Two AA cells stand in the back of a toy robot, and this cover must keep a child from them yet let an adult change them with a screwdriver, with no small piece coming loose. All heights run down from an M2.5 thread near the top, sunk 1.2 mm below the back's flat face in a 5 mm recess; its screw has a 5 mm head and carries a 4.5 mm clip on its shank. The cell bay opens from 3.6 to 59.2 mm down and is 30 mm wide, the cells lie 7.5 mm either side of the middle with their crests 0.45 mm below the face, a slot 12.4 mm wide passes the 1.4 mm wall from 61 to 65.8 mm down, and two kerbs 1.4 mm high stand 34.4 mm apart; 200,000 covers a year are needed.

One screw is quick for the parent, so the other end needs a hook. A moulded ABS plate carries it: 34 × 67 mm and 1.4 mm thick, level with the kerbs, so no fingernail gets under its long edges.

The hook is 12 mm wide and 1.6 mm thick. It passes the slot and reaches 2.4 mm behind the wall with 0.1 mm of play. The screw hole is 2.7 mm, wide enough for the M2.5 thread but too small for the 4.5 mm clip, so the screw stays with the door. A collar of 5.5 mm bore surrounds the head and keeps fingers off it.

Three ribs, 48 mm long, stiffen the plate lengthwise. They stand where round cells leave room: one 4.2 mm deep between the cells, and two 3.2 mm deep beside them. Their roots have a 0.4 mm radius against cracking. If a thumb presses the door in, it soon rests on the cells. Three low bars mark the lower end outside.

The part in build123d (millimetres):

```python
"""Battery door. A hook holds one end and a captive screw the other. Three ribs run beside and between the cells.
Y runs up the toy's back, with the screw's axis at X 0, Y 173.2; Z runs outward from the back's flat face."""

import math
from itertools import accumulate, pairwise
from build123d import *

FRONT = OUTER = UP = 1
REAR = INNER = DOWN = -1


def flipped(outline):
    """An outline's corners are tuples; a list between two corners holds the points of a curve."""
    return [flipped(p) if isinstance(p, list) else (-p[0], p[1]) for p in outline[::-1]]


def both(*half):
    """A symmetric outline from its right half."""
    return [*half, *flipped([p for p in half if isinstance(p, list) or p[0]])]


def oblong(x0, x1, y0, y1):
    return [(x0, y0), (x1, y0), (x1, y1), (x0, y1)]


WALL = 1.4
STOUT_RIB = 1.2
DRAFT = 1
ROOT = 0.4
PLAY = 0.1
RING_BORE = 8
RING_CORD = 1.5
BAY_HALF = 15
BAY_FROM = 114
BAY_TO = 169.6
DOOR_EDGE, DOOR_SCREW = both((0, 110.5), (15, 110.5), (17, 112.5), (17, 171), (10.5, 177.5), (0, 177.5)), (0, 173.2)
DOOR_RIBS = [(-14.1, 3.2), (0, 4.2), (14.1, 3.2)]
DOOR_RIB_SPAN = (117, 165)
DOOR_THREAD = 2.5
DOOR_SCREW_HEAD = 5
HOOK_WIDE, HOOK_THICK, HOOK_SLOT, HOOK_REACH = 12, 1.6, (107.4, 112.2), 2.5


def slope(angle):
    return math.tan(math.radians(angle))


def height(shape, side, x, y):
    """How far a shape stands from the plane XY at that place."""
    return max((side * p.Z for p, _ in shape.find_intersection_points(Axis((x, y, 0), (0, 0, 1)))), default=0)


def prism(outline, side=UP, low=-4, high=46, draft=DRAFT, grow=0, level=0, on=None, rise=0, bevel=0):
    """An outline, true at level, drawn along the pull; it narrows by the draft, or widens if that is negative.
    "on" is the shape that it meets: with a bevel."""
    marked = [(q, isinstance(p, tuple)) for p in outline for q in (p if isinstance(p, list) else [p])]
    points, corners = [Vector(*q) for q, _ in marked], [k for k, (_, corner) in enumerate(marked) if corner]
    runs = [[k % len(points) for k in range(i, j + 1)] for i, j in pairwise([*corners, corners[0] + len(points)])]
    turn = math.copysign(1, sum(p.cross(q).Z for p, q in pairwise(points + points[:1])))
    normals = [Vector((q - p).Y, -(q - p).X).normalized() * turn for p, q in pairwise(points + points[:1])]
    blunt = [1 + normals[k - 1].dot(n) for k, n in enumerate(normals)]
    mitres = [(normals[k - 1] + n) / max(blunt[k], 0.3) for k, n in enumerate(normals)]
    levels = [height(on, side, p.X, p.Y) if on else level for p in points]
    level = sum(levels) / len(levels)

    def ring(offset, heights):
        return [p + m * (grow + offset - slope(draft) * (h - level)) + Vector(0, 0, side * h) for p, m, h in zip(points, mitres, heights)]

    def wire(offset, heights):
        spots = ring(offset, heights)
        lengths = lambda run: [0, *accumulate((points[i] - points[j]).length for i, j in pairwise(run))]
        return Wire([Edge.make_spline([spots[k] for k in run], parameters=lengths(run)) if len(run) > 2 else Edge.make_line(*(spots[k] for k in run)) for run in runs])

    if not bevel and len(corners) == len(points) and min(blunt) >= 0.3:  # all its faces are flat
        under, over = ring(0, [low] * len(points)), ring(0, [high] * len(points))
        sides = [(under[k - 1], under[k], over[k], over[k - 1]) for k in corners]
        return Solid(Shell([Face(Wire.make_polygon(spots)) for spots in (under, over, *sides)]))
    flanks = [wire(bevel, [h - 1 for h in levels]), wire(-bevel, [h + rise + 1.5 for h in levels])] if bevel else []
    return Solid.make_loft([wire(bevel, [low] * len(points)), *flanks, wire(-bevel, [high] * len(points))], ruled=True)


def post(at, d, side, low, high=46, draft=0):
    """A round post or hole along the pull, d across at low; with draft it widens toward high."""
    plane = Plane((*at, side * low), z_dir=(0, 0, side * math.copysign(1, high - low)))
    long = abs(high - low)
    return Solid.make_cone(d / 2, d / 2 + long * slope(draft), long, plane) if draft else Solid.make_cylinder(d / 2, long, plane)


def spun(profile, at=(0, 0), side=UP):
    """A profile of (radius, height) turned about the pull."""
    return Pos(*at) * Solid.revolve(Face(Wire.make_polygon([(r, 0, side * h) for r, h in profile])), 360, Axis.Z)


def level_edges(shape, side, level, where=lambda middle: True):
    """The edges that lie flat at a level; where picks them by their middles."""
    return [edge for edge in shape.edges() if all(abs(side * (edge @ t).Z - level) < 0.001 for t in (0.5, 0, 1)) and where(edge @ 0.5)]


def around(at, wide, high):
    return oblong(at[0] - wide / 2, at[0] + wide / 2, at[1] - high / 2, at[1] + high / 2)


def make_friction_ring():
    with BuildPart() as ring:
        Torus((RING_BORE + RING_CORD) / 2, RING_CORD / 2)
    return ring.part


ring = make_friction_ring()

behind, foot, collar = -WALL - PLAY, HOOK_SLOT[0] + PLAY, DOOR_SCREW_HEAD / 2 + 0.25
with BuildPart() as door:
    add(prism(DOOR_EDGE, UP, 0, WALL, draft=3))
    with BuildSketch(Plane.YZ):
        Polygon((foot - HOOK_REACH, behind), (foot - HOOK_REACH, behind - 0.7), (foot - HOOK_REACH + 0.9, behind - HOOK_THICK), (foot + HOOK_THICK, behind - HOOK_THICK), (foot + HOOK_THICK + 0.1, -0.4),
                (foot + HOOK_THICK + 0.5, 0), (DOOR_EDGE[0][1] + 1, 0), (DOOR_EDGE[0][1] + 1, WALL), (foot + 0.1, WALL), (foot, behind), align=None)
    extrude(amount=HOOK_WIDE / 2, both=True)
    add([prism(oblong(x - STOUT_RIB / 2, x + STOUT_RIB / 2, *DOOR_RIB_SPAN), DOWN, 0, deep) for x, deep in DOOR_RIBS])
    fillet(level_edges(door, DOWN, 0, lambda middle: abs(middle.X) < BAY_HALF and BAY_FROM < middle.Y < BAY_TO), ROOT)
    add([prism(around((0, BAY_FROM + 4 + 2.5 * k), 14, 1), UP, WALL, WALL + 0.5, draft=15, level=WALL) for k in range(3)])
    add(spun([(collar, WALL), (collar + 1.4, WALL), (collar + 1, WALL + 2.1), (collar + 0.1, WALL + 2.1)], DOOR_SCREW))
    add(post(DOOR_SCREW, DOOR_THREAD + 2 * PLAY, UP, -1, 3), mode=Mode.SUBTRACT)

result = door.part
```
